- Turns the drive of a robot's last axis through a right angle, 1:1. Two work together at each of two corners: four per arm, 6,000 a year.
- Datum: the point where the two shafts' axes cross.
- Shaft: 15 mm, ground to m5, with a 5 mm key 12 long. It ends 20 mm from the datum. A bearing's inner ring or a shaft's shoulder, 36 mm from the datum, backs the part up.
- The mesh must be adjustable at assembly by rings behind the part, 0.5 mm nominal.
- Peak torque 71 N m, both ways. Runs in grease.
- It turns in a hollow 58 mm in diameter, which narrows to 31 mm at 32 mm from the datum.
- The shop has hobbing machines and machining centres, but no bevel-gear machine.

Without a bevel-gear machine the teeth have to be straight, so that a ball mill can cut them on a machining centre. They run louder than spiral teeth.

Twelve teeth of module 4, 10 mm wide, measure 53 mm over the tips and fit the hollow. At 71 N m the force at mid-tooth is 71 / 0.0205 = 3.46 kN, about 340 MPa at the root. That calls for case-hardened 16MnCr5.

The bore is ground to 14.98 for a press fit, 0.031 tight on the shaft. Over 15.5 mm of length, inside a 26 mm hub, it grips with about 95 N m before the keyway's loss. The key only keeps it from creeping. The hub ends 35.5 mm from the crossing and leaves 0.5 for the setting rings.

The model, in CadQuery:

```python
"""Twist mitre."""

import math
import cadquery as cq

HUB_GRIP = 0.02  # off the ground bore of a pressed gear, up to 20: R6
BACKLASH = 0.03
SHIM = 0.5  # the DIN 988 rings behind a mitre gear, chosen at assembly to set its mesh
KEY_WIDTH, KEY_DEPTH = 5, 2.3  # DIN 6885 width, depth in the hub


def half_tooth(module, count, r, angle=20):
    """Half the angle that an involute tooth takes up at a radius."""
    pitch = module * count / 2
    base = pitch * math.cos(math.radians(angle))
    involute = lambda r: math.sqrt(max(r * r / base**2 - 1, 0)) - math.acos(min(base / r, 1))
    return (math.pi / 2 - BACKLASH / module) / count + involute(pitch) - involute(r)


def mitre_gap(count):
    """Points up one flank of a mitre gear's gap at its large end, from the middle of the round root: (across, above the pitch cone)."""
    cone = MITRE_MODULE * count / math.sqrt(2)
    half = lambda r: math.pi * MITRE_MODULE / 2 / cone - half_tooth(MITRE_MODULE, 2 * cone / MITRE_MODULE, r)
    flank = [(r * math.sin(half(r)), r * math.cos(half(r)) - cone) for r in (cone - 2.4, cone + 0.6, cone + MITRE_ADDENDUM + 0.6)]
    return cone, [(0, -MITRE_DEDENDUM), *flank]


def gap_section(count, r):
    """The outline of a gap at a distance from the origin along the pitch cone."""
    cone, points = mitre_gap(count)
    root, *right = [(u * r / cone, w * r / cone) for u, w in points]
    left = [(-u, w) for u, w in right]
    down = cq.Vector(1, 0, -1).normalized()
    return (
        cq.Workplane(cq.Plane(origin=down * r, xDir=(0, 1, 0), normal=down))
        .moveTo(*left[0])
        .threePointArc(root, right[0])
        .threePointArc(right[1], right[2])
        .lineTo(*left[2])
        .threePointArc(left[1], left[0])
        .close()
        .val()
    )


MITRE_MODULE, MITRE_ADDENDUM, MITRE_DEDENDUM = 4, 3.4, 5
count, width, bore, hub, back, heel, front = 12, 10, 15, 26, 36, 30, 20
edge = 0.5

cone = MITRE_MODULE * count / math.sqrt(2)
corner = lambda along, above: (round(math.sqrt(2) * (along + above), 2) / 2, round((above - along) / math.sqrt(2), 2))
toe = cone - width
heel_r, toe_r = math.sqrt(2) * cone - heel, math.sqrt(2) * toe - front
foot = SHIM - back
hub_r, bore_r = hub / 2, (bore - HUB_GRIP) / 2

# A turned piece about Z
gear = (
    cq.Workplane("XZ")
    .polyline([
        (bore_r + edge, foot),
        (hub_r - edge, foot),
        (hub_r, foot + edge),
        (hub_r, -heel),
        (heel_r, -heel),
        corner(cone, MITRE_ADDENDUM),
        corner(toe, MITRE_ADDENDUM * toe / cone),
        (toe_r, -front),
        (bore_r + edge, -front),
        (bore_r, -front - edge),
        (bore_r, foot + edge),
    ])
    .close()
    .revolve(360, (0, 0, 0), (0, 1, 0))
)

# A broached keyway on the +x side of the bore
keyway = (
    cq.Workplane("XY", origin=(0, 0, foot))
    .box(bore / 2 + KEY_DEPTH, KEY_WIDTH, -front - foot, centered=(False, True, False))
)
gear = gear.cut(keyway)

# Straight 45 degree bevel teeth that point at the origin; one stands on the +x side
gap = cq.Workplane(obj=cq.Solid.makeLoft([gap_section(count, r) for r in (toe - 1, cone + 1)], True))
for k in range(count):
    gear = gear.cut(gap.rotate((0, 0, 0), (0, 0, 1), (180 + 360 * k) / count))

result = gear
```
